Students take this cover off a humanoid's back whenever they need its fuses, so it has to come off to the rear with hand tools, while the robot hangs on its hoist with its arms on.

Positions are from the waist axis and the floor, x forward, right side at negative y.

- Frame's back panel at x = -67, with M3 threads at y = ±70, z = 1285 and 1385.
- Chest shell meets it at x = 0, with half widths of 126 mm at z = 1160, 176 at 1335 and 166 at 1385. It offers an M3 thread at x = -12, y = ±131, z = 1183 on each side, facing outward and 22° down.
- Power sockets at z = 1072 stay plugged in.
- Arms 80 mm thick at z = 1345; lifting eyes at y = ±136, up to z = 1438; neck 72 mm across.
- A stop button on the right shoulder at (-50, -50, 1466), facing up: 16 mm thread, 16 mm long, with a 3 mm nut behind. Its lead runs to the safety relay inside the frame.

Yearly need: five.

Removal decides the layout. The shell is held by four M3 screws from behind and one at each flank, all driven from outside. The rear screws sit deep in hollow bosses that reach in to the back panel. Only 6 mm of nylon lies under each head, so short screws do and the key follows the boss.

The lower edge ends near z = 1150, well above the power sockets, so the tether can stay in. Half of each arm opening is cut into this shell and is open toward the front. It therefore draws off backward past arms and lifting eyes. The stop button's lead still ties it to the frame, and run straight from relay to button it would hold the shell there. The wiring's designer is therefore asked for a plug near the button and 200 mm of slack in that lead. Drawn back so far, the shell leaves about 130 mm between its front edge and the back panel, enough for a hand to part the plug. With the shell on, the slack hangs behind that panel, between the bosses. Unplugged, it keeps the drives off, as a pressed button does.

A hand hits the stop button hard, and the 3 mm skin alone is thin for that. A boss 30 mm across and 10 mm thick backs it, and leaves 6 mm of the button's thread for its nut.

Five a year don't pay for a mould, so it is printed in PA12 and painted.

The part in build123d (millimetres):

```python
"""Back shell."""

import math
from bisect import bisect
from functools import cache
from itertools import accumulate
from typing import NamedTuple
from build123d import *

class Thread(NamedTuple):
    pitch: float
    clear: float  # clearance hole
    head: float  # ISO 4762 head
    sink: float  # its counterbore
    key: float  # its socket


M = {2: Thread(0.4, 2.4, 3.8, 4.4, 1.5), 2.5: Thread(0.45, 2.9, 4.5, 5, 2), 3: Thread(0.5, 3.4, 5.5, 6.2, 2.5), 4: Thread(0.7, 4.5, 7, 7.6, 3),
     5: Thread(0.8, 5.5, 8.5, 9.5, 4), 6: Thread(1, 6.6, 10, 11, 5), 8: Thread(1.25, 9, 13, 14, 6)}
FRAME_X = 65
PANEL_T = 2
TOP_Z = 1424
SHELL_T, SEAM, HEM_Z = 3, 0.4, 1155
TORSO = [(1040, 84, 100, 120), (1100, 104, 114, 128), (1160, 126, 128, 136), (1220, 150, 141, 146), (1280, 170, 152, 151), (1335, 176, 156, 149),
         (1385, 166, 143, 136), (1474, 140, 116, 113)]
TORSO_DOME, TORSO_FULL = 50, (2.15, 2.4)
ARM_HOLE = (-6, 1338, 78, 108)  # centre and half axes
NECK_HOLE_D = 92
BACK_BOSSES, BACK_GRIP = [(y, z) for y in (-70, 70) for z in (1285, 1385)], 6
FLANK_SCREW, FLANK_TILT = (-12, 134.2, 1182), 22  # under each arm it closes the seam
FLANK_GRIP = 3.5
LOW = (Align.CENTER, Align.CENTER, Align.MIN)
HIGH = (Align.CENTER, Align.CENTER, Align.MAX)


def polar(r, angle):
    return r * math.cos(math.radians(angle)), r * math.sin(math.radians(angle))


def facing(origin, z_dir, x_dir):
    return Plane(origin, x_dir=x_dir, z_dir=z_dir)


def top(z):
    return Plane.XY.offset(z)


def outline(corners, plane=Plane.XY):
    """A polygon; a third number rounds that corner."""
    with BuildSketch(plane) as sketch:
        with BuildLine():
            Polyline(*[c[:2] for c in corners], close=True)
        make_face()
        for c in corners:
            if len(c) > 2:
                fillet(sketch.vertices().sort_by_distance((*c[:2], 0))[0], c[2])
    return sketch.sketch


def both_ways(points):
    return points + [(-p[0], *p[1:]) for p in points[::-1] if p[0]]


def pegs(face, spots, d, height, mode=Mode.ADD):
    """Round bosses that stand on a face."""
    with Locations(*[face.location * Pos(*spot) for spot in spots]):
        Cylinder(d / 2, height, align=LOW, mode=mode)


def holes(face, spots, d, depth):
    """Holes that go into a face."""
    with Locations(*[face.location * Pos(*spot) for spot in spots]):
        Cylinder(d / 2, depth, align=HIGH, mode=Mode.SUBTRACT)


def section(x, y0, y1, z0, z1, n, mid):
    """The outline across x: y0 to y1 wide at height mid, z0 to z1 high. n: 2 an ellipse, 6 nearly square; (above, below)."""
    y, half, edges = (y0 + y1) / 2, (y1 - y0) / 2, []
    for high, power in zip((z1 - mid, z0 - mid), n):
        turns = [k * math.pi / 200 for k in range(201)]
        fine = [Vector(x, y + half * math.copysign(abs(math.cos(t)) ** (2 / power), math.cos(t)),
                       mid + high * (math.sin(t) ** (2 / power) if 0 < k < 200 else 0)) for k, t in enumerate(turns)]
        run = [0, *accumulate((b - a).length for a, b in zip(fine, fine[1:]))]
        spots = [(bisect(run, s := run[-1] * k / 12) - 1, s) for k in range(1, 12)]
        points = [fine[0], *(fine[i] + (fine[i + 1] - fine[i]) * ((s - run[i]) / (run[i + 1] - run[i])) for i, s in spots), fine[-1]]
        ways = [Vector(0, 0, way * high).normalized() * (run[-1] / 12) for way in (1, -1)]
        edges.append(Edge.make_spline(points, ways, parameters=list(range(13)), scale=False))
    return Wire(edges)


def domed(row, depth):
    """Rows that close an end in a dome, from its tip back."""
    x, y0, y1, z0, z1, n, mid = row
    y = (y0 + y1) / 2
    return [(x - depth * (1 - math.sqrt(1 - f * f)), y + (y0 - y) * f, y + (y1 - y) * f, mid + (z0 - mid) * f, mid + (z1 - mid) * f, n, mid)
            for f in (0.12, 0.2, 0.3, 0.4, 0.5, 0.6, 0.7, 0.8, 0.87, 0.93)]


def even(rows, count):
    """Rows at even steps, on curves that pass through the given ones and never overshoot them."""
    flat = [(*r[:5], *(r[5] if isinstance(r[5], tuple) else (r[5], r[5])), r[6]) for r in rows]
    steps = [math.hypot(b[0] - a[0], max(abs(v - u) for u, v in zip(a[1:5], b[1:5]))) for a, b in zip(flat, flat[1:])]
    rates = [[(v - u) / h for u, v in zip(a, b)] for a, b, h in zip(flat, flat[1:], steps)]
    slopes = [rates[0], *([2 * p * q / (p + q) if p * q > 0 else 0 for p, q in zip(a, b)] for a, b in zip(rates, rates[1:])), rates[-1]]
    out = []
    for i in range(count):
        s, k = i * sum(steps) / (count - 1), 0
        while k < len(steps) - 1 and s > steps[k]:
            s, k = s - steps[k], k + 1
        t, h = s / steps[k], steps[k]
        r = [(1 + 2 * t) * (1 - t) ** 2 * a + t * (1 - t) ** 2 * h * p + t * t * (3 - 2 * t) * b + t * t * (t - 1) * h * q
             for a, b, p, q in zip(flat[k], flat[k + 1], slopes[k], slopes[k + 1])]
        out.append((*r[:5], (r[5], r[6]), r[7]))
    return out


def skin(rows, wall=0, dome=0, count=12, at=Plane.XY):
    """A smooth solid along x through rows (x, y0, y1, z0, z1, n, mid). With wall: the room inside it. dome closes the last end."""
    rows = [(*r[:6], r[6] if len(r) > 6 else (r[3] + r[4]) / 2) for r in rows]
    slope = lambda k, i: (rows[min(k + 1, len(rows) - 1)][i] - rows[max(k - 1, 0)][i]) / (rows[min(k + 1, len(rows) - 1)][0] - rows[max(k - 1, 0)][0])
    rows = [(r[0], *(r[i] + wall * math.hypot(1, slope(k, i)) * (1 if i % 2 else -1) for i in range(1, 5)), *r[5:]) for k, r in enumerate(rows)]
    if dome:
        rows = rows[:-1] + domed((rows[-1][0] - wall, *rows[-1][1:]), dome - wall)[::-1]
    return Solid.make_loft([at * section(*r) for r in even(rows, count)])


UPRIGHT = facing((0, 0, 0), (1, 0, 0), (0, 0, 1))  # lofts that run up, with their "high" forward
FRONT = Plane.YZ  # sketches seen from the front: y and z


@cache
def torso_skin(wall=0):
    rows = [(z - (1 if wall and k == 0 else 0), -half, half, -back, front, TORSO_FULL, 0) for k, (z, half, back, front) in enumerate(TORSO)]
    return skin(rows, wall, TORSO_DOME, 24, UPRIGHT)


def shell_bosses(spots, way):
    return [Solid.make_cylinder(6, 110, Plane((way * (FRAME_X + PANEL_T), y, z), z_dir=(way, 0, 0))) for y, z in spots]


def shell_half(way, corners, bosses):
    """The skin's wall on one side of the seam, inside an outline seen from the front, with its bosses."""
    with BuildPart() as room:
        add(torso_skin(SHELL_T))
        add(shell_bosses(bosses, way), mode=Mode.SUBTRACT)
    with BuildPart() as shell:
        extrude(outline(both_ways(corners), FRONT.offset(way * SEAM / 2)), 200, dir=(way, 0, 0))
        add(torso_skin(), mode=Mode.INTERSECT)
        add(room.part, mode=Mode.SUBTRACT)
    return shell.part


def arm_and_neck_holes():
    x, z, wide, high = ARM_HOLE
    for way in (1, -1):
        with BuildSketch(facing((x, way * 92, z), (0, way, 0), (1, 0, 0))) as opening:
            Ellipse(wide, high)
        extrude(opening.sketch, 100, mode=Mode.SUBTRACT)
    pegs(top(TOP_Z), [(-8, 0)], NECK_HOLE_D, 60, Mode.SUBTRACT)


def flank_faces():
    """Where the heads of the flank screws lie."""
    (x, y, z), (out, down) = FLANK_SCREW, polar(1, FLANK_TILT)
    return [facing((x, way * y, z), (0, way * out, -down), (1, 0, 0)) for way in (1, -1)]


BUTTON_AT, BUTTON_WAY, BUTTON_D, BUTTON_GRIP = (-50, -50, 1466), (-0.25, -0.17, 0.95), 16, 10
BUTTON_FACE = Plane(BUTTON_AT, z_dir=BUTTON_WAY)

wall = shell_half(-1, [(0, HEM_Z - 6), (200, HEM_Z), (200, 1500), (0, 1500)], BACK_BOSSES)
with BuildPart() as back:
    add(wall)
    arm_and_neck_holes()
    face = facing((-FRAME_X - PANEL_T, 0, 0), (-1, 0, 0), (0, -1, 0))
    pegs(face, BACK_BOSSES, M[3].clear, BACK_GRIP, Mode.SUBTRACT)
    pegs(face.offset(BACK_GRIP), BACK_BOSSES, 7, 110, Mode.SUBTRACT)
    pegs(BUTTON_FACE.offset(-14), [(0, 0)], BUTTON_D + 12, 40, Mode.SUBTRACT)
    pegs(BUTTON_FACE.offset(-BUTTON_GRIP), [(0, 0)], BUTTON_D + 14, BUTTON_GRIP)
    holes(BUTTON_FACE, [(0, 0)], BUTTON_D + 0.3, 20)
    for face in flank_faces():
        pegs(face.offset(-FLANK_GRIP), [(0, 0)], 10, FLANK_GRIP - 1)
        pegs(face, [(0, 0)], 7, SHELL_T, Mode.SUBTRACT)
        holes(face, [(0, 0)], M[3].clear, FLANK_GRIP)

result = back.part
```
